This saddle carries a position switch round the outside of a cylindrical housing and is clamped where the user wants it. Datum: the clamp screw's axis and a plane 17.15 mm from the housing's axis; x runs along the housing.

The housing is 31.5 mm in diameter. An M2.5 screw pulls a nut up from a slot in it, 5 mm wide along x, with 300 N. The nut's stem, 4.6 mm along x and 6 mm across, ends 1.55 mm below the datum plane when tight, and must not bottom on the saddle. Until then the saddle should keep the nut from turning.

On top sits a switch block, 25 x 11 mm, from x = -18.5 to 6.5. It has a pocket 2.8 x 7.4 mm, 2.8 mm deep, centred at x = -6.8, by which it must be located. A 2.2 mm screw comes through it at x = -12, down to 1 mm below the datum plane. Make 12,000 a year; indoors, 5 to 60 °C.

The saddle is squeezed between screw and housing, so it is glass-filled nylon, injection moulded, with its hollow of 15.75 mm radius formed by the cavity. It is 1.4 mm thick at the crown of the hollow and 2.2 mm deep at the sides.

A pocket of 4.9 x 6.3 mm takes the nut's stem and keeps it square while the screw is started, off the housing. On the housing the pocket alone would lose the nut: it is only 0.4 mm deep at the crown, and even the tight nut ends 0.15 mm below the crown and enters by only about 0.1 mm at its two ends. So two tongues, 4.6 mm along x and 1.5 mm thick, carry the pocket's end walls down into the slot, which runs on round the housing past the nut. They end 3 mm below the datum plane, so they overlap the tight stem by 1.45 mm, and a nut that hangs 1 mm lower by 0.45 mm, and stop it within 10°. Once the stem is in the slot, the slot's walls, 5 mm apart, hold it too, within about 5°; the tongues also hold it on the way in. They have 0.2 mm of play on each side in the slot and don't reach its floor, so the saddle still rests on its hollow. The pocket's floor lies 1 mm below the datum plane. The tight nut ends at 1.55 mm, so about 0.5 mm is left to draw up, and the screw's whole pull reaches the housing.

On top is a pad 0.5 mm high, on which the switch block rests. It is set in 1 mm from the edges, but runs out to the end beside the clamp screw. Two tapered pins, 2.6 mm thick and 2 mm high, stand in the ends of that block's pocket, 4.7 mm apart, with 0.05 mm of play each. They stop it turning about the clamp screw. Two 2.8 mm holes pass the clamp screw and the tip of the switch's screw.

The model, in CadQuery:

```python
"""Switch block B. The saddle that rides on the housing; its pocket and tongues keep the nut from turning, and its pocket's floor clears the tight nut by 0.5."""

import cadquery as cq

DRAFT = 1
CORE_DRAFT = 3
TOWER_D = 31.5
SLIDE_L = 25
SLIDE_W = 11
SLIDE_END = 6.5
SADDLE_T = 1.4
SADDLE_EDGE = 2.2
SLIT_T, SLIT_IN, HEEL_L = 0.5, 1, 2  # the slit between block and saddle
CLAMP_HOLE = 2.8
SEAT_X = -12
PIN_X, PIN_D, PIN_H, PIN_PLAY, SLIDE_CORE_W = -6.8, 2.6, 2, 0.1, 7.4  # two pins in the ends of a core clock the block on the saddle
NUT_W = 6
NUT_STEM_W = 4.6
NUT_SEATED, NUT_PLAY = -1, 0.3  # floor and play of the saddle's pocket for its stem
TONGUE_T, TONGUE_H = 1.5, 2  # two tongues carry the pocket's end walls down into the slot; their height is from the pocket's floor
SLIDE_MID = SLIDE_END - SLIDE_L / 2


def cored(length, width, radius, depth, angle):
    """A cast or moulded pocket with draft, going down from z = 0."""
    outline = cq.Sketch().rect(length, width).vertices().fillet(radius)
    return cq.Workplane("XY").placeSketch(outline).extrude(-depth, taper=angle)


saddle = cored(SLIDE_L, SLIDE_W, 0.5, SADDLE_EDGE, DRAFT).translate((SLIDE_MID, 0, 0))
saddle = saddle.cut(
    cq.Workplane("YZ", origin=(0, 0, -SADDLE_T - TOWER_D / 2))
    .circle(TOWER_D / 2)
    .extrude(SLIDE_L, both=True)
)

# the pocket parts one block into the two tongues
saddle = saddle.union(
    cored(NUT_STEM_W, NUT_W + NUT_PLAY + 2 * TONGUE_T, 0.5, TONGUE_H, DRAFT)
    .translate((0, 0, NUT_SEATED))
)
saddle = saddle.cut(
    cq.Workplane("XY", origin=(0, 0, NUT_SEATED))
    .rect(NUT_STEM_W + NUT_PLAY, NUT_W + NUT_PLAY)
    .extrude(-SADDLE_EDGE)
)

slit = (
    cq.Workplane("XY", origin=(SLIDE_MID, 0, 0))
    .rect(SLIDE_L - 2 * SLIT_IN, SLIDE_W - 2 * SLIT_IN)
    .extrude(SLIT_T)
)
heel = (
    cq.Workplane("XY", origin=(SLIDE_END - HEEL_L / 2, 0, 0))
    .rect(HEEL_L, SLIDE_W - SLIT_IN)
    .extrude(SLIT_T)
)
saddle = saddle.union(slit.union(heel))

pin_y = (SLIDE_CORE_W - PIN_D - PIN_PLAY) / 2
pins = (
    cq.Workplane("XY", origin=(PIN_X, 0, SLIT_T))
    .pushPoints([(0, -pin_y), (0, pin_y)])
    .circle(PIN_D / 2)
    .extrude(PIN_H, taper=CORE_DRAFT)
)
saddle = saddle.union(pins)

saddle = saddle.cut(
    cq.Workplane("XY")
    .pushPoints([(0, 0), (SEAT_X, 0)])
    .circle(CLAMP_HOLE / 2)
    .extrude(SADDLE_EDGE, both=True)
)

result = saddle
```
